- Holds a round filter cloth, 77 mm across and 0.5 mm thick, under the fan inlet of a robot vacuum. Air flows upward through it.
- The user takes it out by hand to clean it, often, with no tools.
- Datum: the fan's axis, height 0 on the downward-facing seat in the inlet collar.
- Collar: bore radius 41.2 mm, outer radius 45.6, lower edge at -1.2. Two opposite slots, 18 mm wide, run out through its wall.
- The seat is the underside of a lip 1.8 mm thick. In line with each slot the lip has a window 10.6 mm wide, from radius 35.3 to 38.
- The fan's vanes turn above +2.3, out to radius 31.3.
- Dusty, dry air; 100,000 a year.

Cleaning by hand rules out screws, so the ring snaps in. It is a flat ABS ring, 80 mm outside, 70 mm inside and 2 mm thick. The cloth is glued to its underside, where suction presses it against the ring and it can't reach the vanes.

Two barbs, 10 mm wide, pass up through the windows and hook 0.55 mm over the lip, with 0.2 mm of play. They stand only about 4 mm high, too short to bend easily, so the ring itself is the spring. A lug at each barb runs out through the collar's slot. Pressing a lug inward draws the ring oval and frees its barb. The windows leave 0.8 mm behind each barb for that movement.

At its sides the ring needs room to go oval. Pushed straight in, both barbs give way by 0.55 mm and the ring grows about 0.5 mm at each side. It can also sit 0.3 mm off centre, as far as the windows let the barbs move sideways. A ring of 82 mm would leave only 0.2 mm to the collar's bore and catch on the collar's edge. At 80 mm it has 1.2 mm at each side, or 0.9 mm when off centre, and the two small pads there stay within its outline.

The lugs are scalloped for a fingertip. In the mould, a slide under each barb forms its hook, and the rest draws straight.

The model, in OpenSCAD:

```openscad
// Filter ring. A barb over each lug holds it in the collar. Pressing a lug inward draws the ring oval, and lets it go.
//
// The collar's seat, height 0 in the brief, lies at z = 26.2 here.

$fn = 240;
eps = 0.01;

WALL = 3;
DRAFT = 1;
SEAM_GAP = 0.2;  // outside each barb, in its window
FLOAT = 0.2;     // play under its hook
COLLAR_R = 45.6;
COLLAR_Z = 25;
THROAT_R = 38;
THROAT_TOP = 30.4;
// in the collar's bore of 41.2 the ring has room to go oval
RING_R = 40;
RING_BORE = 35;
RING_Z = 24.2;
RING_T = 2;
LUG_W = 17;
BARB_W = 10;
BARB_BITE = 0.55;
BARB_Z = COLLAR_Z + WALL + FLOAT;

seat = RING_Z + RING_T;
spigot = THROAT_R - SEAM_GAP;
tip = THROAT_R + BARB_BITE;

profile = [
    [RING_BORE, RING_Z],
    [RING_R - 1, RING_Z],
    [RING_R - 0.6, RING_Z + 0.6],
    [RING_R, RING_Z + 0.6],
    [RING_R, seat],
    [RING_BORE, seat]
];

// the foot sinks into the ring by eps
barb = [
    [spigot - 1.7, seat - eps],
    [spigot, seat - eps],
    [spigot, BARB_Z],
    [tip, BARB_Z],
    [tip, BARB_Z + 0.4],
    [spigot - 0.3, THROAT_TOP],
    [spigot - 1.5, THROAT_TOP]
];

module rounded_rectangle(w, l, r) {
    offset(r = r) square([w - 2 * r, l - 2 * r], center = true);
}

// A bar along y, w wide at height z0, narrowing to z1 by the draft
module drafted_bar(w, l, z0, z1) {
    top = w / 2 - (z1 - z0) * tan(DRAFT);
    rotate([90, 0, 0])
        linear_extrude(l, center = true)
            polygon([
                [-w / 2, z0 - 2 * eps], [w / 2, z0 - 2 * eps],
                [w / 2, z0], [top, z1], [top, z1 + eps],
                [-top, z1 + eps], [-top, z1], [-w / 2, z0]
            ]);
}

module barbs() {
    intersection() {
        rotate_extrude() polygon(barb);
        drafted_bar(BARB_W, 2 * COLLAR_R, seat, THROAT_TOP);
    }
}

module lugs() {
    difference() {
        rounded_rectangle(LUG_W, 2 * COLLAR_R - 1, 2);
        circle(RING_R - 2.4);
        for (side = [1, -1])
            translate([0, side * (COLLAR_R + 3)]) circle(6.4);
    }
    for (side = [1, -1])
        translate([side * (RING_R - 1.1), 0]) circle(1);
}

union() {
    rotate_extrude() polygon(profile);
    translate([0, 0, RING_Z]) linear_extrude(RING_T) lugs();
    barbs();
}
```
